- Job: a stack of these, 29 mm long, is the magnetic core of a ten-pole motor's rotor. It carries the magnets and their returning flux.
- Datum: the shaft's axis.
- Shaft: 16.04 mm across; the core is pressed on.
- Magnets: ten, evenly spaced, each 7.6 mm wide with a flat underside 13.2 mm from the axis. They are bonded on and must stay evenly spaced while the adhesive sets.
- Magnet field: about 1 T under each magnet.
- Room: a sleeve of 32.7 mm bore closes round the magnets.
- Torque: 3.82 N m at the peak, shared by ten magnets.
- Speed: up to 6000 rpm; low inertia helps.
- Quantity: 2.9 million a year, for 58 in each of 50,000 motors.

2.9 million a year means a progressive die, and 58 sheets in 29 mm means 0.5 mm electrical steel. An insulating coat keeps eddy currents within each sheet.

The outline is a ten-sided polygon, one flat for each magnet. Between neighbours stands a rib 0.8 mm wide, up to 14.4 mm from the axis. It leaves the magnet about 0.07 mm of play on each side, so it spaces the magnets during bonding and backs the bond against 3820/13.2/10 = 29 N per magnet.

Ten 2.5 mm holes on a 22 mm circle take about 11 g out of the core. They lie under the ribs, where half a magnet's flux passes sideways. The iron left there is 5.75 - 2.5 = 3.25 mm deep, so it carries 3.8/3.25 × 1 T = 1.2 T, well short of saturation.

The model, in build123d:

```python
"""Rotor lamination."""

from math import cos, radians, sin
from build123d import *

PUNCH_R = 0.25
SHEET_T = 0.5
CORE_BORE = 16
POLES, CORE_FLAT, CORE_RIB_W, CORE_RIB_TOP, CORE_HOLE, CORE_HOLE_CIRCLE = 10, 13.2, 0.8, 14.4, 2.5, 22


def rotor_corners():
    """The rotor sheet's outline: a flat for each magnet, and a rib between neighbours."""
    half = radians(180 / POLES)
    root = (CORE_FLAT - CORE_RIB_W / 2 * sin(half)) / cos(half)
    rib = [(root, -CORE_RIB_W / 2), (CORE_RIB_TOP, -CORE_RIB_W / 2), (CORE_RIB_TOP, CORE_RIB_W / 2), (root, CORE_RIB_W / 2)]
    return [tuple(Vector(corner).rotate(Axis.Z, (k + 0.5) * 360 / POLES))[:2] for k in range(POLES) for corner in rib]


with BuildPart() as sheet:
    with BuildSketch() as outline:
        Polygon(*rotor_corners(), align=None)
        fillet(outline.vertices().sort_by_distance((0, 0))[-2 * POLES:], PUNCH_R)
    extrude(amount=SHEET_T)
    Hole(CORE_BORE / 2)
    with PolarLocations(CORE_HOLE_CIRCLE / 2, POLES, 180 / POLES):
        Hole(CORE_HOLE / 2)

result = sheet.part
```
